The cage of a small rolling quadcopter turns on an axle made of two 1.8 mm rods that meet inside the body, and this part joins them and keeps the body central between the wheels. From the craft's middle plane, the body's two bearing blocks have flat inner faces at 5.5 mm on either side, with 2.0 mm bores for the rods, and two shallow saddles of 4.15 mm diameter at ±3.5 mm hold the part while the rods are pushed in by hand from both sides. It turns with the rods, needs a few tenths of a millimetre of end play, and takes 14 N along the axle when a wheel is struck from the side; in a fall each rod also bends under 7 N, 31 mm outside its bearing. We need 100,000 a year.

A side knock of 14 N should not depend on the grip of a press fit, so the rods bear on a solid web. It is 1.2 mm thick, and a rod's chamfered end, 1.35 mm across, presses on it with 14/1.43 = 9.8 MPa. The sleeve's own end face then pushes on the bearing block with about 2.5 MPa. PA6 carries both and slides well on the blocks, and moulding gives the two blind sockets directly.

The length is 10.6 mm between faces 11.0 mm apart, which leaves 0.4 mm of end play. The outside tapers from 3.8 mm at the middle to 3.6 mm at the ends, so each half leaves its side of the mould, and the sleeve runs clear of the saddles.

Each socket is 4.7 mm deep. Six crush ribs, 0.09 mm tight, hold the rod without a precise bore, and a flared mouth guides it in. Whether the sockets stay tight when the rods bend in a fall must be tested.

The model, in build123d:

```python
"""Axle sleeve. Couples the two rods of the axle; its ends run against the canopy's bearing blocks. z = 0 in the middle of its web."""

import math
from build123d import *

AXLE_D = 1.8
SLEEVE_RIBS = (6, 0.2, 0.09, 0.04)
LEAD_IN = 0.3
DRAFT = 1
BEARING_X = 5.5
SLEEVE_D, SLEEVE_WEB, END_PLAY = 3.6, 1.2, 0.4
SLEEVE_L = 2 * BEARING_X - END_PLAY


def turned(points):
    """The solid of revolution about z of an outline of (radius, z)."""
    return Solid.revolve(Face(Wire.make_polygon([(r, 0, z) for r, z in points])), 360, Axis.Z)


def cone_radius(d, length):
    """The radius at the far end of a drafted post."""
    return d / 2 + length * math.tan(math.radians(DRAFT))


def ribbed_bore(d, ribs, z):
    """The section at height z of a push fit on a shaft of diameter d: the ribs crush, and the wall round them is strained by about 1 %."""
    count, radius, press, relief = ribs
    with BuildSketch(Plane.XY.offset(z)) as bore:
        Circle((d + relief) / 2)
        with PolarLocations((d - press) / 2 + radius, count, 180 / count):
            Circle(radius, mode=Mode.SUBTRACT)
    return bore.sketch


end = SLEEVE_L / 2
with BuildPart() as sleeve:
    add(turned([(0, 0), (cone_radius(SLEEVE_D, end), 0), (SLEEVE_D / 2, end), (0, end)]))
    extrude(ribbed_bore(AXLE_D, SLEEVE_RIBS, SLEEVE_WEB / 2), amount=end, mode=Mode.SUBTRACT)
    add(turned([(0, end), (AXLE_D / 2 + LEAD_IN, end), (AXLE_D / 2 - 0.1, end - 2 * LEAD_IN), (0, end - 2 * LEAD_IN)]), mode=Mode.SUBTRACT)
    mirror(about=Plane.XY)

result = sleeve.part
```
